A robot's lift carriage needs its main cover: tail, roof and nose. Flat side plates close it at y = ±128.4 mm and hold it.

Datum: column axis, z = 0 under the carriage's shelf, arm toward +x. The column rises through the cover. With everything fixed on its faces, it fills x = -136 to 102 and y = -105 to 88. From its head a post with a tag reader hangs behind the cover, which travels past it: they begin at x = -160 and span y = -38 to 38. The elbow motor stands at x = 350 and is 140 mm high; the shelf ends at x = 433. The carriage's upper rail blocks, at x = ±68, reach up to z = 145 and out to y = -114. Below it the forearm turns, its top at z = -22. The side plates reach down to z = -145 at the tail.

A cable chain's bracket seats on the tail's inside at x = -154, with M5 threads at y = -53, z = -18 and 7. An M25 hose gland goes through the roof near x = 280.

It travels 1,120 mm at 400 mm/s in damp air. Twelve a year.

One sheet with two bends makes tail, roof and nose, 256.8 mm wide to fit between the side plates. I choose 3.04 mm 5052: it bends and welds well, weighs little on the lift, and is stiff enough for the chain's bracket on the tail.

The roof's top lies at z = 150, 7 mm clear of the motor inside and 2 mm clear of the rail blocks, whose ends reach under its edge. The nose stands at x = 440, 4 mm in front of the shelf, and ends at z = -15, so the forearm turns 7 mm below it. The tail runs down to -145 with the side plates. Its outside, at x = -157, passes the tag reader with 3 mm to spare; the heads of the bracket's screws stand out 5 mm, but pass beside reader and post.

The column passes through an opening of 255 x 200 mm. It is shifted toward the chain and the rails, which leaves about 4 and 3 mm there. Only narrow strips of roof remain beside it, so the welded side plates have to keep it in shape.

A 25.5 mm hole takes the gland, and two 5.5 mm holes the bracket's screws.

The model, in CadQuery:

```python
"""Hood top."""

import cadquery as cq

THICK_SHEET = 3.04
PLATE_13 = 12.7
CLEAR = {3: 3.4, 4: 4.5, 5: 5.5, 6: 6.6, 8: 9, 10: 11, 12: 13.5}
CHAIN_LOOP = 100
CHAIN_SCREWS = ((0, 32), (0, 57))
GLAND_HOLE = 25.5
COLUMN = (203.2, 152.4)
COLUMN_FACE = COLUMN[1] / 2
CABLE_WAY = (-70, 47)
CHAIN_Z = -50
BLOCK_TOP = 40
RAIL_SEAT = 0.5  # milled into the tube, so that both rails lie in one plane
RAIL_FACE = COLUMN_FACE - RAIL_SEAT
CARRIAGE_FACE = RAIL_FACE + BLOCK_TOP
CARRIAGE_HALF = CARRIAGE_FACE + PLATE_13
UPPER_ARM = 350
HOOD_TAIL = -157
HOOD_TOP = 150
HOOD_NOSE = 440
HOOD_CHIN = -15
HOOD_LOW = -145
BEND_INNER = 4
BEND_OUTER = BEND_INNER + THICK_SHEET

# The seat of the chain's moving end, inside the carriage's cover.
MOVING_END = (HOOD_TAIL + THICK_SHEET, CABLE_WAY[1] - CHAIN_LOOP, CHAIN_Z)

HOOD_HOSE = (UPPER_ARM - 70, 0)

# the bent sheet
top = (
    cq.Workplane("XZ")
    .moveTo(HOOD_NOSE, HOOD_CHIN)
    .lineTo(HOOD_NOSE, HOOD_TOP - BEND_OUTER)
    .tangentArcPoint((-BEND_OUTER, BEND_OUTER))
    .lineTo(HOOD_TAIL + BEND_OUTER, HOOD_TOP)
    .tangentArcPoint((-BEND_OUTER, -BEND_OUTER))
    .lineTo(HOOD_TAIL, HOOD_LOW)
    .lineTo(HOOD_TAIL + THICK_SHEET, HOOD_LOW)
    .lineTo(HOOD_TAIL + THICK_SHEET, HOOD_TOP - BEND_OUTER)
    .tangentArcPoint((BEND_INNER, BEND_INNER))
    .lineTo(HOOD_NOSE - BEND_OUTER, HOOD_TOP - THICK_SHEET)
    .tangentArcPoint((BEND_INNER, -BEND_INNER))
    .lineTo(HOOD_NOSE - THICK_SHEET, HOOD_CHIN)
    .close()
    .extrude(CARRIAGE_HALF, both=True)
)

# round the column and its chain
column_opening = (
    cq.Workplane("XY", origin=(-12, -8, HOOD_TOP))
    .rect(COLUMN[0] + 52, COLUMN[1] + 48)
    .extrude(-THICK_SHEET)
    .edges("|Z")
    .fillet(8)
)
chain_holes = (
    cq.Workplane("YZ", origin=MOVING_END)
    .pushPoints(CHAIN_SCREWS)
    .circle(CLEAR[5] / 2)
    .extrude(-THICK_SHEET)
)
hose_hole = (
    cq.Workplane("XY")
    .center(*HOOD_HOSE)
    .circle(GLAND_HOLE / 2)
    .extrude(HOOD_TOP + 1)
)

result = top.cut(column_opening).cut(chain_holes).cut(hose_hole)
```
